Job: hold a thin spring disc in place on the winding arbor of a clockwork toy, and set the arbor's end float against the side plate.

Levels are in mm along the arbor.

- The arbor is 2.5 square with rounded corners, 3.29 across them. The part goes on from the plate's end and must stay put without a screw or adhesive.
- The disc's near face is at -5.6 and its other face is backed by a shoulder.
- The plate's inner face is at -7.0, with a 3.4 hole whose edge is rounded 0.2. Leave 0.15 of float.
- Parts of the disc flex toward the plate outside a radius of 4.2, and must stay free.
- A 20 N knock along the arbor presses the part against the plate as it turns. A knock from the other end must not slide it along the arbor.
- Oiled, indoors. 30,000 a year.

A square hole would need broaching. A plain round bore does the job if it is smaller than the square's corners: at 3.2 mm against 3.29 mm, the four corners bite into the brass and hold by the press fit alone. That this grip stands the 20 N knock is to be tested. A 0.2 mm chamfer at the end that meets the arbor first starts it straight.

The length is 1.25 mm, from the disc to 0.15 mm short of the plate.

The outside is 5.5 mm. It has to bear on flat plate beyond the hole's rounded edge, which ends at 3.8 mm. The ring between the two is 12.4 mm², so a 20 N knock gives only 1.6 MPa. At a radius of 2.75 mm it also stays well inside the flexing parts of the disc.

Brass C360 is turned, reamed and parted off in one setting, and it runs quietly on a steel plate with a little oil.

CAD program (build123d, mm):

```python
"""Arbor collar. Pressed on the corners of the square; it holds the spring disc against the shoulder behind it."""

from build123d import *

SHEET = 0.5
HALF_WIDTH = 7.5
INSIDE = HALF_WIDTH - SHEET
END_PLAY = 0.3
HUB_END = INSIDE - END_PLAY / 2
MAIN_LAYER = (-5.1, -3.6)
LEAD_IN = 0.2
CORNER_BORE = 3.2  # the square's corners bite into this bore
WHEEL_PLAY = 0.1  # at each face of the wheel that lies beyond the disc
COLLAR_D = 5.5
CLICK_THICK = 0.4
CLICK_FACE = MAIN_LAYER[0] - WHEEL_PLAY


def rounded_outline(corners):
    """A face through corners (x, y) or (x, y, radius)."""
    with BuildSketch(mode=Mode.PRIVATE) as outline:
        Polygon(*[c[:2] for c in corners], align=None)
        for x, y, *radius in corners:
            if radius and radius[0]:
                fillet(outline.vertices().sort_by_distance((x, y, 0))[0], radius[0])
    face = outline.face()
    return face if face.normal_at().Z > 0 else -face


def turned(profile):
    """A solid about Z through the corners (radius, z) or (radius, z, fillet)."""
    with BuildPart(mode=Mode.PRIVATE) as part:
        with BuildSketch(Plane.XZ):
            add(rounded_outline(profile))
        revolve(axis=Axis.Z)
    return part.part


def sleeve_profile(outer_d, bore, start, end):
    """A turned sleeve; its shaft enters at the upper end, which has a lead-in."""
    r, b = outer_d / 2, bore / 2
    return [(b, start), (r, start), (r, end), (b + LEAD_IN, end), (b, end - LEAD_IN)]


COLLAR_SPAN = (-HUB_END, CLICK_FACE - CLICK_THICK)

with BuildPart() as collar:
    add(turned(sleeve_profile(COLLAR_D, CORNER_BORE, *COLLAR_SPAN)))

result = collar.part
```
